- Closes a small electronics box and hangs it on the upright plate at a robot's shoulder. 40 a year.
- Datum: the shoulder axis on the plate's outer face; x to the rear, z up.
- Box: 78 x 100 mm, its middle at (147, 14), its open side toward this face, with M4 threads on 68 x 90 mm. With its contents it weighs 0.8 kg.
- Plate: ends at x 108. A recess 4 mm deep runs from x 79.5 to that edge, between z −40.5 and 16.5, with M4 threads at (92, −30) and (92, 5).
- The upper arm sweeps past, 3 mm outside the plate's face. Nothing may stand proud.
- Nothing else carries the box. The robot jolts it with up to 10 g.
- Rain and dust.

One flat piece can be both lid and bracket: the box's outline with a tab toward the shoulder plate. Its lower edge runs straight on from the tab's, 4 mm below the box. It is cut by laser from 4 mm 6061-T6, so that the tab fills the recess and lies flush. All six screws are countersunk M4, since a cap head would stand 4 mm out and meet the arm.

The tab is 56 mm high and leaves 0.5 mm round it in the recess. At 10 g the box pulls with about 80 N, 55.5 mm from the tab's screws, which is 4.4 N m. Sideways this bends the plate where it is weakest, through the two countersinks. There 38 mm of width remain, and 4,400 / (38 × 4² / 6) gives 43 MPa, against a yield of about 275.

The two tab screws stand 35 mm apart, one above the other, so that they also take the moment of the box's weight. The corners are rounded by 2 to 4 mm. The lid is bedded on the box in flange sealant, against rain and dust.

With its middle at x 147, the box's side would lie at 147 − 39 = 108, right on the plate's edge, and the countersunk heads leave it no play: a box or plate that is slightly large would jam. So the lid holds the box 0.5 mm further to the rear than the brief places it, with its middle at x 147.5, which sets it 0.5 mm clear of the plate. The tab's holes stay at x 92, over the plate's threads. Only the lid carries the box, so the box itself needs no change.

The part in build123d (millimetres):

```python
"""Turret box lid."""

import math
from functools import cache
from build123d import *

def grid(xs, ys):
    return [(x, y) for x in xs for y in ys]


def corners(dx, dy, x=0, y=0):
    return grid((x - dx / 2, x + dx / 2), (y - dy / 2, y + dy / 2))


CLEARANCE = {3: 3.4, 4: 4.5, 5: 5.5, 6: 6.6, 8: 9}
TURRET_BOX, TURRET_BOX_AT, TURRET_BOX_SCREWS = (78, 100, 56), (147.5, 794), corners(68, 90)  # the box hangs 0.5 clear of the shoulder plate, which ends at x 108
BOX_LID_T = 4
LID_TAB = (80, 740, 796)
LID_TAB_SCREWS = [(92, 750), (92, 785)]


def outline(points):
    """A closed sketch through corners (x, y) or (x, y, radius)."""
    ends = []
    for before, here, after in zip([points[-1], *points], points, [*points[1:], points[0]]):
        corner, radius = Vector(*here[:2]), here[2] if len(here) > 2 else 0
        back, on = (Vector(*before[:2]) - corner).normalized(), (Vector(*after[:2]) - corner).normalized()
        half = math.radians(back.get_angle(on)) / 2
        reach = radius / math.tan(half)
        ends.append((corner + back * reach, radius and corner + (back + on).normalized() * radius * (1 / math.sin(half) - 1), corner + on * reach))
    edges = []
    for (start, middle, end), following in zip(ends, [*ends[1:], ends[0]]):
        if isinstance(middle, Vector):
            edges.append(Edge.make_three_point_arc(start, middle, end))
        if (following[0] - end).length > 1e-6:
            edges.append(Edge.make_line(end, following[0]))
    return facing_up(edges)


def facing_up(edges):
    face = Face(Wire(edges))
    return face if face.normal_at().Z > 0 else -face


def half_section(points):
    """The half section of a turned piece through (diameter, z) or (diameter, z, chamfer)."""
    spots, out = [Vector(p[0] / 2, 0, p[1]) for p in points], []
    for k, (spot, point) in enumerate(zip(spots, points)):
        neighbours = (spots[k - 1], spots[(k + 1) % len(spots)])
        out += [spot + (other - spot).normalized() * point[2] for other in neighbours] if len(point) > 2 else [spot]
    return Face(Wire.make_polygon(out))


HERE = Location()


def pad(sketch, z0, z1, on=HERE, draft=0, mode=Mode.ADD):
    """Extrudes one sketch or several from z0 to z1; with draft they narrow on the way."""
    faces = [f if z1 > z0 else -f for s in (sketch if isinstance(sketch, list) else [sketch]) for f in s.faces()]
    extrude([on * Pos(0, 0, z0) * f for f in faces], amount=abs(z1 - z0), taper=draft, mode=mode)


def bore(points, steps, on=HERE):
    """Stepped holes: steps are (diameter, z) from the mouth down, with an optional chamfer."""
    tool = Solid.revolve(half_section([(0, steps[0][1]), *steps, (0, steps[-1][1])]), 360, Axis.Z)
    with Locations(*[on * Pos(x, y) for x, y in points]):
        add(tool, mode=Mode.SUBTRACT)


def countersunk(points, m, top, bottom, on=HERE):
    """For ISO 10642 heads."""
    bore(points, [(2.24 * m, top), (CLEARANCE[m], top - (2.24 * m - CLEARANCE[m]) / 2), (CLEARANCE[m], bottom)], on)


def moved(points, x, y, angle=0):
    return [tuple((Location((x, y, 0), angle) * Pos(*p)).position)[:2] for p in points]


@cache
def make_turret_box_lid():
    """Sketched as (x, z), with z from the floor: the shoulder axis is at z = 780. The outer face is at height 0.

    Its tab hangs the box on the shoulder plate.
    """
    (width, high, _), (x, z), (tab, low, top) = TURRET_BOX, TURRET_BOX_AT, LID_TAB
    with BuildPart() as part:
        pad(outline([(tab, low, 4), (x + width / 2, low, 3), (x + width / 2, z + high / 2, 3), (x - width / 2, z + high / 2, 3), (x - width / 2, top, 2), (tab, top, 4)]), -BOX_LID_T, 0)
        countersunk(moved(TURRET_BOX_SCREWS, x, z) + LID_TAB_SCREWS, 4, 0, -BOX_LID_T)
    return part.part


result = make_turret_box_lid()
```
